All cargo under this drone hangs from one crosswise beam. Overhead, two 28 mm tubes run fore and aft, 237 mm to each side of the middle, and the beam's top lies against them. A strap over each tube takes two M5 screws, 22 mm to either side of the tube's axis, and these pull the beam up. Below the middle hangs a load cell with two M6 threads, 10 mm to each side, pulling down with up to 400 N. A cable follows the front face and needs tying 110 and 170 mm to one side of the middle. The beam lives outdoors and should be light. 2000 a year.

The job is a simple beam on two supports 474 mm apart, so I use a closed box: 36 mm wide, 65 mm high, with 1.6 mm sides and 2.5 mm flanges. At the load cell's bolts the moment is 200 N × 227 mm = 45 N·m. With the holes taken out that gives about 8 MPa, so strength is ample.

Extruding it in 6061-T6 lets the section solve the fixing. A rib under the top flange makes the metal 7 mm deep there, enough thread for the M5 strap screws. The beam is sawn to 536 mm, 9 mm past the outermost screws.

Over the load cell the top holes are 11.5 mm and the lower ones 6.6 mm. A sleeve can pass through the top and stand on the lower flange, so the long bolts clamp that flange and do not crush the box. Two pairs of 5 mm holes take cable ties. Otherwise the front wall stays whole. Nothing needs to pass through it, as the bolts and sleeves go in from above, and a 100 × 16 mm slot would save only 7 g and cost a milling cut on every beam.

The part in CadQuery (millimetres):

```python
"""Load beam. x runs along it from its middle, the front faces -y, and z = 0 lies at half its height, 32.5 below its top.
The constants ARM_Z, FRAME_BOTTOM, LOAD_BEAM_TOP and RAIL_TOP_Z are heights above the ground."""

import math
import cadquery as cq

SIDES = (1, -1)


def tan(degrees):
    return math.tan(math.radians(degrees))


def both_sides(points):
    return [(side * x, y) for x, y in points for side in SIDES]


ARM_Z = 690
CROSS_H = 38
BEAM_X = 197
BEAM_WEB = 1.6
FRAME_BOTTOM = ARM_Z - CROSS_H
SPLAY = 14
BAR_D = 28
LOAD_BEAM, LOAD_BEAM_TOP, LOAD_TIE_XS = (536, 36, 65), 477, (170, 110)
LOAD_FLANGE, LOAD_RIB = 2.5, (10, 7)
RAIL_TOP_Z = LOAD_BEAM_TOP + BAR_D / 2
STRAP_SCREW = 22
CELL_BOLT = 10


def leg_spread(z):
    """How far the drone's splayed landing legs, which carry the two tubes over the beam, have moved out at that height."""
    return (FRAME_BOTTOM - z) * tan(SPLAY)


RAIL_TOP_X = BEAM_X + leg_spread(RAIL_TOP_Z)
length, width, height = LOAD_BEAM
void_y, void_z = width / 2 - BEAM_WEB, height / 2 - LOAD_FLANGE
rib_y, rib_z = LOAD_RIB[0] / 2, height / 2 - LOAD_RIB[1]
LOAD_VOID = [
    (void_y, -void_z), (-void_y, -void_z), (-void_y, void_z),
    (-rib_y, void_z), (-rib_y, rib_z), (rib_y, rib_z), (rib_y, void_z),
    (void_y, void_z),
]

void = (
    cq.Workplane("YZ")
    .polyline(LOAD_VOID).close()
    .extrude(length / 2, both=True)
    .edges("|X").fillet(1.5)
)
beam = cq.Workplane("XY").box(length, width, height).edges("|X").fillet(2.5).cut(void)

top = cq.Workplane("XY", origin=(0, 0, height / 2))
front = cq.Workplane("XZ", origin=(0, -width / 2, 0))
bottom = cq.Workplane("XY", origin=(0, 0, -height / 2))

strap_holes = (
    top.pushPoints(both_sides([(RAIL_TOP_X + side * STRAP_SCREW, 0) for side in SIDES]))
    .circle(5 / 2).extrude(-(LOAD_RIB[1] + 2))
)
tie_holes = (
    front.pushPoints([(x, side * 6) for x in LOAD_TIE_XS for side in SIDES])
    .circle(5 / 2).extrude(-3)
)
cell_head_holes = (
    top.pushPoints(both_sides([(CELL_BOLT, 0)]))
    .circle(11.5 / 2).extrude(-(LOAD_RIB[1] + 1))
)
cell_bolt_holes = (
    bottom.pushPoints(both_sides([(CELL_BOLT, 0)]))
    .circle(6.6 / 2).extrude(LOAD_RIB[1] + 1)
)

result = beam.cut(strap_holes).cut(tie_holes).cut(cell_head_holes).cut(cell_bolt_holes)
```
